- Needed: 100,000 a year, for a cheap tube rack; one per rack.
- Keeps dust off capped tubes and lets users see which places are full. Lifts off by hand with at most 5 N.
- Datum: bench plane, centre of the rack; X is the long way.
- Goes over an upright polypropylene rim, 122.7 × 84.7 mm outside at its top, Z = 16, and 122.8 × 84.8 at Z = 10.5. The rim is 1.2 mm thick at the top, with rounded edges.
- Must stay above lugs on the short sides, which end at Z = 10.
- Caps reach Z = 25.3 and must not be touched.
- Closed rack: at most 140 × 100 × 36 mm.
- Carries 4 N from racks stacked on top, each with a 123 × 85 mm foot. Must not tip when pressed 3 mm from a long edge.
- Sees −90 °C, 121 °C steam without load, ethanol and bleach.

The lid has to stay loose on a polypropylene rim from freezer to autoclave, so it is polypropylene too and grows with it. A clarified grade shows the tubes.

It is an injection-moulded open box with 1.5 mm walls and 1° of draft. The inside is 123.5 × 85.5 mm at the open edge, which leaves about 0.3 mm of play a side.

Four ribs, 0.8 mm thick, start 5.5 mm above the edge and stand on the rim near its corners. They hold the edge 0.5 mm above the lugs and bear out to Y = ±42 mm, outside a finger pressing near the long edge. They also take the stack's weight past the tubes.

At 21.5 mm high, the lid closes at Z = 32. The pin gate sits in a dimple 0.7 mm deep, so its pip stays 0.5 mm below the top and a rack stands flat. A pad underneath keeps the wall at 1.5 mm and still clears the caps by 4.5 mm.

The part in FreeCAD (millimetres):

```python
"""Lid, centred on the rack. Z = 0 is its open edge, 10.5 mm above the bench when closed."""

import math

import FreeCAD as App
import Part
from FreeCAD import Vector

DRAFT = 1
LEAST_DRAFT = 0.5
LID_LENGTH, LID_WIDTH, LID_HEIGHT, LID_WALL = 126.5, 88.5, 21.5, 1.5
LID_CORNER, LID_EDGE, LID_FILLET = 2, 1, 0.5
OVERLAP, STOPS_APART, STOP_REACH, STOP_WALL = 5.5, 119, 2, 0.8  # a rib by each corner stands on the rim
DIMPLE, DIMPLE_DEPTH = 6, 0.7
GATE, PIP = 1.3, 0.2  # the gate tears off this far above the dimple's floor
PAD = 8  # under the dimple, so that the top keeps its thickness there
UP = Vector(0, 0, 1)


def rounded_rectangle(length, width, radius, z):
    """The outline of a centred rectangle with round corners."""
    x, y = length / 2 - radius, width / 2 - radius
    arcs = [
        Part.makeCircle(radius, Vector(cx, cy, z), UP, angle, angle + 90)
        for cx, cy, angle in ((x, y, 0), (-x, y, 90), (-x, -y, 180), (x, -y, 270))
    ]
    edges = []
    for arc, following in zip(arcs, arcs[1:] + arcs[:1]):
        start = arc.valueAt(arc.LastParameter)
        end = following.valueAt(following.FirstParameter)
        edges += [arc, Part.makeLine(start, end)]
    return Part.Wire(edges)


def tapered_box(length, width, top_length, top_width, height):
    """A box centred on the origin, standing on XY, with sloping sides."""
    x, y, top_x, top_y = length / 2, width / 2, top_length / 2, top_width / 2
    wedge = Part.makeWedge(-x, 0, -y, -top_y, -top_x, x, height, y, top_y, top_x)
    return wedge.rotated(Vector(0, 0, 0), Vector(1, 0, 0), 90)


def lid_stop():
    """A rib with round ends, which widens upwards."""
    height = LID_HEIGHT - OVERLAP
    radius = STOP_WALL / 2
    top_radius = radius + height * math.tan(math.radians(LEAST_DRAFT))
    reach = STOP_REACH - radius
    middle = tapered_box(2 * radius, 2 * reach, 2 * top_radius, 2 * reach, height)
    end = Part.makeCone(radius, top_radius, height, Vector(0, reach, 0), UP, 180)
    return middle.fuse([end, end.rotated(Vector(0, 0, 0), UP, 180)]).removeSplitter()


def lid_room():
    """The inside of the lid."""
    length, width, top = LID_LENGTH - 2 * LID_WALL, LID_WIDTH - 2 * LID_WALL, LID_HEIGHT - LID_WALL
    inset = top * math.tan(math.radians(DRAFT))
    room = tapered_box(length, width, length - 2 * inset, width - 2 * inset, top)
    stop = lid_stop()
    stops = [
        stop.translated(Vector(x, y, OVERLAP))
        for x in (-STOPS_APART / 2, STOPS_APART / 2)
        for y in (-width / 2, width / 2)
    ]
    room = room.cut(stops).removeSplitter()

    # The upright edges on the long walls, and all edges of the ceiling
    upright = [
        e
        for e in room.Edges
        if abs(e.Vertexes[0].Z - e.Vertexes[-1].Z) > 1 and abs(e.CenterOfMass.y) > width / 2 - STOP_REACH / 2
    ]
    upper = [e for e in room.Edges if e.CenterOfMass.z > top - 0.01]
    room = room.makeFillet(LID_FILLET, upright + upper)
    return room.cut(Part.makeCone(GATE, PAD / 2, DIMPLE_DEPTH, Vector(0, 0, top - DIMPLE_DEPTH)))


lid_inset = LID_HEIGHT * math.tan(math.radians(DRAFT))
rim = rounded_rectangle(LID_LENGTH, LID_WIDTH, LID_CORNER, 0)
crown = rounded_rectangle(
    LID_LENGTH - 2 * lid_inset, LID_WIDTH - 2 * lid_inset, LID_CORNER - lid_inset, LID_HEIGHT
)
lid = Part.makeLoft([rim, crown], True, True)
lid = lid.makeFillet(LID_EDGE, [e for e in lid.Edges if e.CenterOfMass.z > LID_HEIGHT - 0.01])
lid = lid.cut(lid_room())
# The gate's pip lies sunk in a dimple
dimple_floor = Vector(0, 0, LID_HEIGHT - DIMPLE_DEPTH)
lid = lid.cut(Part.makeCone(GATE, DIMPLE / 2, DIMPLE_DEPTH, dimple_floor))
lid = lid.fuse(Part.makeCone(GATE / 2 + PIP, GATE / 2, PIP, dimple_floor))

result = lid.removeSplitter()
Part.show(result)
```
